Turning this upright screw sets the cutting height of a robotic mower: 50 mm of travel in at most 20 s. With the motor off, the cutter must stay where it is.

Heights are from the top of a thrust washer (6 x 12 mm) on which the screw stands.
- Lower plain bush, 6 mm bore: from -5 to -1, in a blind seat whose floor is at -7.
- Upper plain bush, 6 mm bore: from 84 to 88; its flange faces down.
- A plastic gear sits from 89 to 95 and brings 0.17 N m at 142 rpm. It must come off for service.
- A lid lies at 98.5.
- A brass nut, 14 mm long and made to match, moves from 2-16 at the lowest cut to 52-66 at the highest.
- Axial load 50 N, 120 N peak, mostly downward.
- Damp air, little or no grease. 20,000 a year.

Speed and holding pull against each other. M8 with its standard 1.25 mm pitch moves 142 x 1.25 / 60 = 3 mm/s, so 50 mm takes 17 s. Its lead angle is only 3.2 degrees, well below the friction angle of brass on steel, so the load can't drive it back.

Free-cutting stainless bar suits a damp place and turns quickly. The thread runs from 0 to 72 mm, past the nut at both ends.

Both journals are 5.9 mm, because the bushes close a little when pressed in. The step at 0 stands on the thrust washer and carries the weight. An upper step at 83.4 leaves 0.6 mm below the bush's flange, so the screw can't lift far or jam.

A flat milled from 89 mm upward, 5.3 mm across, drives the gear. A groove for a clip at 95 mm keeps it on. The screw ends at 97.5 mm, 1 mm below the lid.

CAD program (CadQuery, mm):

```python
"""Lift screw. M8, self-locking, between two journals; the upper one has a flat for the gear.
z points up; the top of the thrust washer, 0 in the brief, is at z = 134 here."""

import cadquery as cq

CHASSIS_WALL = 3.5
FLOOR_Z = 125
FLOOR_TOP = FLOOR_Z + CHASSIS_WALL
GEAR_Z = 223
GEAR_H = 6
BRIDGE_Z = 219
THRUST_Z = 132


def turned(profile):
    """A profile of (radius, z), revolved about z."""
    return cq.Workplane("XZ").polyline(profile).close().revolve(360, (0, 0, 0), (0, 1, 0))


JOURNAL = 6
JOURNAL_FLAT = 5.3
JOURNAL_TURNED = JOURNAL - 0.1
SCREW_FOOT = FLOOR_TOP + 0.5
THREAD_FROM = THRUST_Z + 2
SCREW_SHOULDER = BRIDGE_Z - 1.6
SCREW_CLIP = GEAR_Z + GEAR_H
SCREW_TOP = GEAR_Z + GEAR_H + 2.5

r, journal = 4, JOURNAL_TURNED / 2
screw = turned([
    (0, SCREW_FOOT), (journal - 0.8, SCREW_FOOT), (journal, SCREW_FOOT + 0.8), (journal, THREAD_FROM),
    (r - 0.6, THREAD_FROM), (r, THREAD_FROM + 0.6), (r, SCREW_SHOULDER), (journal, SCREW_SHOULDER),
    (journal, SCREW_CLIP), (2, SCREW_CLIP), (2, SCREW_CLIP + 0.75), (journal, SCREW_CLIP + 0.75),
    (journal, SCREW_TOP - 0.8), (journal - 0.8, SCREW_TOP), (0, SCREW_TOP),
])
flat = (
    cq.Workplane("XY", origin=(JOURNAL_FLAT - journal, 0, GEAR_Z))
    .box(5, 10, SCREW_TOP - GEAR_Z, centered=(False, True, False))
)

result = screw.cut(flat)
```
